This part ends the dry space of a glider's tail at 200 m (2.0 MPa) and carries its mast; 100 a year. Its datum is the front face, on the axis of a tube that enters 22 mm with a sealed 20 mm end; wires come through the tube's 14 mm bore. On the top face, 26 mm above the axis, a sealed 12 mm cable plug enters 70 mm aft. At 115 mm aft a rudder bearing screws in with M20 × 1 and a sealed 18 mm end reaching 16 mm down; a 13 mm motor hangs 57 mm below it. The mast has two pockets, 24.3 and 16.3 mm long, 10.3 mm wide and 16.5 mm deep, centred 46 and 90 mm aft, with M4 cross screws 8 mm above the top face. A plate closes the underside 30 mm below the axis, with a seal loop whose inner edge is 92 × 17 mm, centred 78 mm aft, and six M3 screws: two on the centre line, 22 and 131 mm aft, and four 13 mm to either side of it, 48 and 92 mm aft. The plate's ridge, 60 × 14.94 mm and 3 mm high, enters the base from 34 to 94 mm aft and holds its walls apart against the sea; behind the ridge, a well of 22 × 15 mm takes the lowest 17 mm of the motor.

Four sealed openings meet in one piece, so it is milled from solid acetal, which does not corrode. Its weakness is creep under long pressure, which a soak test must settle.

- A slot 90 × 15 mm opens downward, inside the plate's seal. Ahead of the motor it rises to 12 mm above the axis, so wires can turn from the tube to the plug; behind, a 14 mm bore takes the motor. The roof is 14 mm thick and gives the cable plug a full seat.
- The body is 170 mm long, 46 mm at its widest and tapered to both ends for low drag. That leaves walls of about 15 mm beside the slot at mid-length, and 10.5 mm in the narrower foot that meets the plate.
- The sea pushes the base onto the tube with 314 mm² × 2.0 MPa = 630 N, which the flat floor of the 22 mm socket takes.
- Two tenons, 10 mm wide and 16 mm high, fill the mast's pockets. Their cross threads stay outside the dry space, so the mast comes off without breaking a seal.
- Cones at the sealed bores keep O-rings from being cut.

CAD program (build123d, mm):

```python
"""Fin base. X runs aft from the front face, Y to starboard, Z up; the tube's axis lies at Z = 80."""

import functools
import math
from collections import namedtuple
from build123d import *

Holes = namedtuple("Holes", "kind d at depth blind pitch lead")
Lead = namedtuple("Lead", "d angle")  # the cone at a hole's mouth, over which an O-ring enters
Arc = namedtuple("Arc", "r z radius")
Thread = namedtuple("Thread", "d pitch start end")
COARSE = {2: 0.4, 2.5: 0.45, 3: 0.5, 4: 0.7, 5: 0.8, 6: 1, 8: 1.25, 10: 1.5}
DRILL_POINT = 0.3


def abreast(y, *xs):
    return [(x, side * y) for x in xs for side in (1, -1)]


def holes(kind, d, points, mouth, end, on=Plane.XY, blind=False, pitch=None, lead=None):
    planes = on if isinstance(on, list) else [on]
    at = [(p.from_local_coords((x, y, mouth)), p.z_dir * math.copysign(1, end - mouth)) for p in planes for x, y in points]
    return Holes(kind, d, at, abs(end - mouth), blind, pitch or COARSE.get(d), lead)


drilled = functools.partial(holes, "drill")
reamed = functools.partial(holes, "ream")
bored = functools.partial(holes, "bore", blind=True)
sunk = functools.partial(holes, "sink", blind=True)
tapped = functools.partial(holes, "tap", blind=True)
tapped_through = functools.partial(holes, "tap")


def outline(corners, plane=Plane.XY):
    """A face through the corners; a third number rounds that corner, an Arc leads up to it."""
    edges = []
    for a, b in zip(corners, [*corners[1:], corners[0]]):
        p, q = Vector(a[:2]), Vector(b[:2])
        if isinstance(b, Arc):
            rise = b.radius - math.copysign(math.sqrt(b.radius ** 2 - (q - p).length ** 2 / 4), b.radius)
            edges.append(Edge.make_three_point_arc(p, (p + q) / 2 + (q - p).normalized().cross(Vector(0, 0, 1)) * rise, q))
        else:
            edges.append(Edge.make_line(p, q))
    face = Face(Wire(edges))
    for corner in corners:
        if len(corner) == 3 and not isinstance(corner, Arc):
            face = face.fillet_2d(corner[2], [face.vertices().sort_by_distance((*corner[:2], 0))[0]])
    return plane * (face if face.normal_at().Z > 0 else -face)


def about_x(half):
    return [*half, *[(c[0], -c[1], *c[2:]) for c in reversed(half)]]


def prism(face, z0, z1, on=Plane.XY, mode=Mode.ADD):
    extrude(on.offset(z0) * face, z1 - z0, dir=on.z_dir, mode=mode)


def oblong(x0, x1, width, y=0):
    r = width / 2
    return outline([Arc(x0 + r, y - r, r), (x1 - r, y - r), Arc(x1, y, r), Arc(x1 - r, y + r, r), (x0 + r, y + r), Arc(x0, y, r)])


def core(h):
    """Diameter and depth of the drilled hole under a blind thread or reamed bore."""
    under, deeper = (h.pitch, 3 * h.pitch) if h.kind == "tap" else (0.2, 0.6) if h.kind == "ream" else (0, 0)
    return h.d - under, h.depth + deeper


def lead_depth(h):
    return (h.lead.d - h.d) / 2 / math.tan(math.radians(h.lead.angle / 2))


def drill(*groups):
    for h in groups:
        mouth = [(h.lead.d / 2, 0), (h.d / 2, -lead_depth(h))] if h.lead else [(h.d / 2, 0)]
        section, tip = [(0, 0), *mouth, (h.d / 2, -h.depth)], -h.depth
        if h.blind and h.kind in ("drill", "tap", "ream"):
            d, depth = core(h)
            section += [(d / 2, -h.depth), (d / 2, -depth)] * (h.kind != "drill")
            tip = -depth - DRILL_POINT * d
        cutter = Solid.revolve(outline([*section, (0, tip)], Plane.XZ), 360, Axis.Z)
        with Locations(*seats(Location(), h)):
            add(cutter, mode=Mode.SUBTRACT)


def seats(place, group, back=0):
    """Where screws stand over these holes, so far back from the mouths."""
    return [place * Plane(mouth - way * back, z_dir=-way).location for mouth, way in group.at]


BOOM_Y = 80
BOOM_SEAT = 20
BOOM_LEAD = Lead(BOOM_SEAT + 1.6, 60)
BOOM_BORE = 14
BOOM_SOCKET = 22
POD, POD_UNDER, POD_TOP, POD_EDGE, POD_BILGE, PLINTH, HINGE_X = 170, 60, 106, 5, 3, 50, 115
POD_OUTLINE = [(0, -14), Arc(62, -23, 218), Arc(POD, -6, 352), (POD, 6), Arc(62, 23, 352), Arc(0, 14, 218)]
PLINTH_OUTLINE = about_x([(14, 10, 6), (40, 18, 30), (98, 18, 30), (136, 10, 6)])
CHAMBER, CHAMBER_W, CHAMBER_LOW, CHAMBER_STEP, CHAMBER_ROOF = (33, 123), 15, 64, 94, 92
SOLE_BOLTS = [(22, 0), (131, 0), *abreast(13, 48, 92)]
COAX_X = 70
FEED_SEAT = 12
MAST_TENONS, MAST_TENON_W, MAST_TENON = [(34, 58), (82, 98)], 10, 16
MAST_BOLTS = [(sum(ends) / 2, POD_TOP + MAST_TENON / 2) for ends in MAST_TENONS]
GLAND_SEAT = 18
GLAND_UNDER = 90
GLAND_THREAD = Thread(20, 1, 99, 104)
POD_SOLE_TAPS = tapped(3, SOLE_BOLTS, PLINTH, PLINTH + 8)
POD_MAST_TAPS = tapped_through(4, MAST_BOLTS, MAST_TENON_W / 2, -MAST_TENON_W / 2, Plane.XZ)
POD_FEED_SEAT = reamed(FEED_SEAT, [(COAX_X, 0)], POD_TOP, CHAMBER_ROOF, lead=Lead(FEED_SEAT + 1.2, 60))
POD_MOTOR_WAY = drilled(14, [(HINGE_X, 0)], POD_TOP, CHAMBER_LOW)
POD_GLAND_SEAT = bored(GLAND_SEAT, [(HINGE_X, 0)], GLAND_THREAD.start - 2, GLAND_UNDER - 2, lead=Lead(GLAND_SEAT + 0.8, 30))
POD_GLAND_CORE = sunk(GLAND_THREAD.d - GLAND_THREAD.pitch, [(HINGE_X, 0)], POD_TOP, GLAND_THREAD.start - 2)
POD_GLAND_TAP = tapped_through(GLAND_THREAD.d, [(HINGE_X, 0)], POD_TOP, GLAND_THREAD.start - 0.5, pitch=GLAND_THREAD.pitch)
POD_BOOM_HOLES = [drilled(BOOM_BORE, [(0, BOOM_Y)], 0, CHAMBER[0] + CHAMBER_W / 2, Plane.YZ),
                  bored(BOOM_SEAT, [(0, BOOM_Y)], 0, BOOM_SOCKET, Plane.YZ, lead=BOOM_LEAD)]

with BuildPart() as part:
    prism(outline(POD_OUTLINE), POD_UNDER, POD_TOP)
    fillet(part.edges().group_by(Axis.Z)[-1].filter_by(GeomType.CIRCLE), POD_EDGE)
    fillet(part.edges().group_by(Axis.Z)[0].filter_by(GeomType.CIRCLE), POD_BILGE)
    prism(outline(PLINTH_OUTLINE), PLINTH, POD_UNDER)
    prism(oblong(*CHAMBER, CHAMBER_W), PLINTH, CHAMBER_LOW, mode=Mode.SUBTRACT)
    prism(oblong(CHAMBER[0], CHAMBER_STEP, CHAMBER_W), CHAMBER_LOW, CHAMBER_ROOF, mode=Mode.SUBTRACT)
    for ends in MAST_TENONS:
        prism(oblong(*ends, MAST_TENON_W), POD_TOP, POD_TOP + MAST_TENON)
    drill(POD_SOLE_TAPS, POD_MAST_TAPS, POD_FEED_SEAT, POD_MOTOR_WAY, POD_GLAND_CORE, POD_GLAND_SEAT, POD_GLAND_TAP, *POD_BOOM_HOLES)

result = part.part
```
